- Closes one end of a servo motor's magnet rotor and gives the balancer somewhere to add weight.
- Shaft seat: 45.06 mm, pressed, no key at this spot.
- It lies flat against the core, which is 94 mm across, and covers the ends of the magnets between radii of 47 and 51 mm.
- An aramid band with a 102.06 mm bore is wound over magnets and ring, and glued to both.
- It must not short the magnets' flux from pole to pole.
- Balancing is by putty of about 2 g/cm³. At least 45 g mm must be correctable at each end, and no putty may press on a magnet.
- Speed up to 3,000 rpm.
- Needed: 24,000 a year.

Flux must not leak through the ring, so it is stainless 304, which is close to non-magnetic. It is a flat part, stamped from 2 mm strip.

The outside is 102 mm, level with the magnets' crowns, so the band runs straight from magnet to ring. The 45 mm bore is turned after stamping, so that its full thickness grips the shaft with the 0.06 mm press.

Twenty 8 mm holes sit on an 86 mm circle. One filled hole holds about 0.2 g at 43 mm. Filling the ten on one side adds up to 0.2 × 43 × 6.4 ≈ 55 g mm, over the 45 asked. The holes end at a radius of 47 mm, so they open onto the core and not onto the magnets. About 5.5 mm of metal is left between neighbours and 4 mm to the rim.

CAD program (build123d, mm):

```python
"""Balance ring."""

import math
from build123d import *

ROTOR_D = 102
ROTOR_BORE = 45
BALANCE_T = 2
BALANCE_PCD, BALANCE_HOLES, BALANCE_HOLE = 86, 20, 8  # putty in half of them corrects 55 g mm a ring


def polar(radius, angle):
    return radius * math.cos(math.radians(angle)), radius * math.sin(math.radians(angle))


def circle_of(pcd, count, start=0):
    return [polar(pcd / 2, start + 360 * k / count) for k in range(count)]


BALANCE_SPOTS = circle_of(BALANCE_PCD, BALANCE_HOLES, 180 / BALANCE_HOLES)

with BuildPart() as ring:
    with BuildSketch():
        Circle(ROTOR_D / 2)
        Circle(ROTOR_BORE / 2, mode=Mode.SUBTRACT)
        with Locations(*BALANCE_SPOTS):  # holes for balancing putty
            Circle(BALANCE_HOLE / 2, mode=Mode.SUBTRACT)
    extrude(amount=BALANCE_T)

result = ring.part
```
